Design the lift-off cover over the power pack of a hydrogen drone, 100 a year. Zero is the aircraft's centre at the cover's lower edge; y runs to the tail.

- The edge follows, on each side, x/y 38/-420, 148/-138, 281/-72, 281/122, 144/186, 72/312, corners rounded.
- Below lies a 208 mm cylinder along y, its axis 17 mm under the edge. A 30 mm foam pad, 20 x 80 at y = 50, must be squeezed to 27 mm on top of it.
- Fuel cells reach 16 mm above the edge, out to x = 200.
- Three catches, at x = ±98, y = -261 and at the tail, each pull up to 300 N on two 3 mm rivets, 10 mm apart and 7 to 8 mm above the edge.
- Leaked hydrogen must escape near the top, through an 86 x 42 mm rain-shedding mesh at y = 216 that needs a 6 mm glued margin.

It lives outdoors, from -5 to 40 °C. Mass is tight.

This is a large, light, open shell, so I thermoform it in polycarbonate, 1 mm thick. Every side leans inward by 7° or more, so it leaves a one-piece tool straight upward.

The inside of the crown lies 114 mm above the edge: the cylinder's top at 87 mm plus the 27 mm pad. The top is flat there, so the pad bears evenly. From the crown the skin falls in facets to the edge, well clear of the fuel cells.

The catch rivets get 3.1 mm holes. At full pull the sheet sees 300 / (2 x 3 x 1) = 50 MPa in bearing, which is high for this plastic, so each rivet needs a washer behind it to clamp the sheet.

For the gas I drill 21 holes of 8 mm, 7 by 3 at 11 mm pitch. They cover 74 x 30 mm, which leaves the mesh its margin, and open about 1,050 mm². They stand square to the sloping back, where rain runs off.

The model, in build123d:

```python
"""Canopy. Its lower edge lies at z = 536, not at 0; x and y are the brief's."""

from functools import cache
from build123d import *

CUT = Mode.SUBTRACT
RIVET_HOLE = 3.1
FLOOR_Z, SEAM_Z, SEAM_GAP = 356, 534, 2
CANOPY_WALL = 1
RIM_Z = SEAM_Z + SEAM_GAP
SEAM = [(38, -420, 12), (148, -138, 40), (281, -72, 18), (281, 122, 18), (144, 186, 40), (72, 312, 40)]  # right half from the nose: x, y, blend
HULL_RINGS = [  # each corner: x, y, z, blend
    [(36, -335, FLOOR_Z, 20), (88, -225, FLOOR_Z, 40), (190, -45, FLOOR_Z, 40), (190, 95, FLOOR_Z, 40), (105, 215, FLOOR_Z, 40), (50, 280, FLOOR_Z, 25)],
    [(54, -430, 385, 16), (123, -261, 381, 36), (286, -50, 386, 30), (286, 100, 386, 30), (122, 240, 388, 36), (62, 312, 386, 30)],
    [(62, -442, 410, 14), (136, -263, 407, 30), (299, -60, 410, 24), (299, 110, 410, 24), (132, 246, 410, 30), (72, 326, 410, 34)],
    [(58, -439, 430, 14), (131, -256, 428, 34), (294, -64, 426, 22), (294, 114, 426, 22), (130, 242, 428, 34), (72, 325, 430, 34)],
    [(55, -436, 444, 14), (133, -236, 444, 44), (286, -68, 440, 18), (286, 118, 440, 18), (129, 226, 444, 40), (73, 324, 444, 34)],
    [(x, y, SEAM_Z, blend) for x, y, blend in SEAM]]
CANOPY_RINGS = [
    [(x, y, RIM_Z, blend) for x, y, blend in SEAM],
    [(36, -408, 562, 24), (141, -122, 586, 60), (273, -58, 584, 28), (273, 112, 586, 28), (136, 176, 589, 50), (66, 307, 574, 46)],
    [(40, -310, 600, 30), (104, -112, 603, 60), (122, -45, 597, 30), (122, 95, 600, 30), (108, 152, 602, 50), (58, 252, 610, 46)],
    [(30, -190, 635, 25), (58, -90, 642, 40), (62, -35, 646, 25), (62, 78, 646, 25), (58, 128, 644, 30), (36, 192, 638, 34)],
    [(10, -85, 651, 9), (18, -50, 651, 15), (18, -15, 651, 15), (18, 60, 651, 15), (18, 90, 651, 15), (10, 120, 651, 9)],
    [(4, -35, 651, 3), (6, -20, 651, 5), (6, -5, 651, 5), (6, 45, 651, 5), (6, 65, 651, 5), (4, 80, 651, 3)]]
CANOPY_BLENDS = [(0.55, 0.25), (0.35, 0.5), (0.5, 0.5), (0.5, 1)]
BLEED_Y = 216
BLEED_D = 8
BLEED_PITCH = 11
BLEED_COUNT = (7, 3)
LATCH_Y, LATCH_Z = -263, 520
LATCH_REACH = 17
CATCH_RIVETS = [(7, 5), (7, -5)]


def facet(rings, band, a, b):
    """The flat side between two rings, from corner a to corner b; a negative corner ~k is corner k on the left."""
    corner = lambda ring, k: Vector(*ring[k][:3]) if k >= 0 else Vector(-ring[~k][0], *ring[~k][1:3])
    p, q, top = corner(rings[band], a), corner(rings[band], b), corner(rings[band + 1], a)
    level = Vector(q.X - p.X, q.Y - p.Y).normalized()
    return Plane(p, x_dir=level, z_dir=level.cross(top - p))


def on_facet(plane, z, x=None, y=None):
    """A frame on a facet at height z and at x or y: x level, y uphill, z outward."""
    p = plane.origin + plane.y_dir * ((z - plane.origin.Z) / plane.y_dir.Z)
    p += plane.x_dir * ((x - p.X) / plane.x_dir.X if y is None else (y - p.Y) / plane.x_dir.Y)
    return Plane(p, x_dir=plane.x_dir, z_dir=plane.z_dir).location


TAIL = facet(HULL_RINGS, 4, 5, ~5)
CHEEKS = [facet(HULL_RINGS, 4, 0, 1), facet(HULL_RINGS, 4, ~1, ~0)]
LATCHES = [place * Rot(0, 0, 90) for place in (*(on_facet(cheek, LATCH_Z, y=LATCH_Y) for cheek in CHEEKS), on_facet(TAIL, LATCH_Z, x=0))]
CANOPY_SIDES = [facet(CANOPY_RINGS, 0, 0, 1), facet(CANOPY_RINGS, 0, ~1, ~0), facet(CANOPY_RINGS, 0, 5, ~5)]
CATCHES = [on_facet(side, hook.Z, **({"y": hook.Y} if abs(hook.X) > 1 else {"x": 0})) * Rot(0, 0, 90)
           for side, hook in zip(CANOPY_SIDES, [(latch * Pos(LATCH_REACH, 0, 0)).position for latch in LATCHES])]


def ring_net(corners):
    """Control points of a closed outline: straight sides, and a conic blend at each corner."""
    ring = [(Vector(x, y, z), blend) for x, y, z, blend in corners]
    ring += [(Vector(-p.X, p.Y, p.Z), blend) for p, blend in reversed(ring)]
    toward = lambda a, b: a[0] + (b[0] - a[0]) * min(a[1] / (b[0] - a[0]).length, 0.9 * a[1] / (a[1] + b[1]))
    net = []
    for before, corner, after in zip(ring[-1:] + ring, ring, ring[1:] + ring[:1]):
        net += [toward(corner, before), corner[0], toward(corner, after), (toward(corner, after) + toward(after, corner)) / 2]
    return net


def skin_net(rings, blends):
    """Control points of the surface through the rings, rounded at each inner ring."""
    rows = [ring_net(ring) for ring in rings]
    mix = lambda a, b, share: [p + (q - p) * share for p, q in zip(a, b)]
    band = lambda a, b: [mix(a, b, 0.5), b] if (b[0] - a[0]).length > 1e-6 else []
    net = [rows[0]]
    for k, (below, above) in enumerate(blends, 1):
        net += band(net[-1], mix(rows[k], rows[k - 1], below)) + [rows[k], mix(rows[k], rows[k + 1], above)]
    return net + band(net[-1], rows[-1])


def inset(net, wall, bottom, top):
    """The net one wall further in; its first and last ring stay level, and rise by bottom and top."""
    moved = []
    for i, row in enumerate(net):
        moved.append([])
        near = net[max(i - 1, 0):i + 2]
        rise = {0: bottom, len(net) - 1: top}.get(i)
        for j, p in enumerate(row):
            round_way = ((p - row[j - 1]).normalized() + (row[(j + 1) % len(row)] - p).normalized()) / 2
            up_way = ((near[1][j] - near[0][j]).normalized() + (near[-1][j] - near[-2][j]).normalized()) / 2
            normal, depth = up_way.cross(round_way).normalized(), wall / round_way.length / up_way.length
            level = Vector(normal.X, normal.Y)
            if rise is None:
                moved[-1].append(p + normal * depth)
            else:
                moved[-1].append(p + Vector(0, 0, rise) + level * ((depth - normal.Z * rise) / level.length ** 2 if level.length > 0.1 else 0))
    return moved


def skin(net):
    """The solid inside a net, closed flat below and above."""
    spans = lambda row: [(row + row[:1])[j:j + 3] for j in range(0, len(row), 2)]
    sides = [Face.make_bezier_surface(list(patch)) for i in range(0, len(net) - 1, 2) for patch in zip(*map(spans, net[i:i + 3]))]
    ends = [Face(Wire([Edge.make_bezier(*span) for span in spans(row)])) for row in (net[0], net[-1])]
    return Solid(Shell(sides + ends))


def canopy_room(below):
    return skin(inset(skin_net(CANOPY_RINGS, CANOPY_BLENDS), CANOPY_WALL, -below, -CANOPY_WALL))


CANOPY_HOLES = [catch * Pos(*p) for catch in CATCHES for p in CATCH_RIVETS]


@cache
def canopy_body():
    return skin(skin_net(CANOPY_RINGS, CANOPY_BLENDS))


def bleed_holes():
    """Square to the canopy's back."""
    tops = [max(canopy_body().find_intersection_points(Axis(spot.position + Vector(0, BLEED_Y), (0, 0, 1))), key=lambda hit: hit[0].Z)
            for spot in GridLocations(BLEED_PITCH, BLEED_PITCH, *BLEED_COUNT).local_locations]
    return [Plane(top, z_dir=normal).location for top, normal in tops]


bleeds = bleed_holes()
with BuildPart() as canopy:
    add(canopy_body())
    add(canopy_room(1), mode=CUT)
    for places, diameter in ((CANOPY_HOLES, RIVET_HOLE), (bleeds, BLEED_D)):
        with Locations(*places):
            Cylinder(diameter / 2, 8, mode=CUT)

result = canopy.part
```
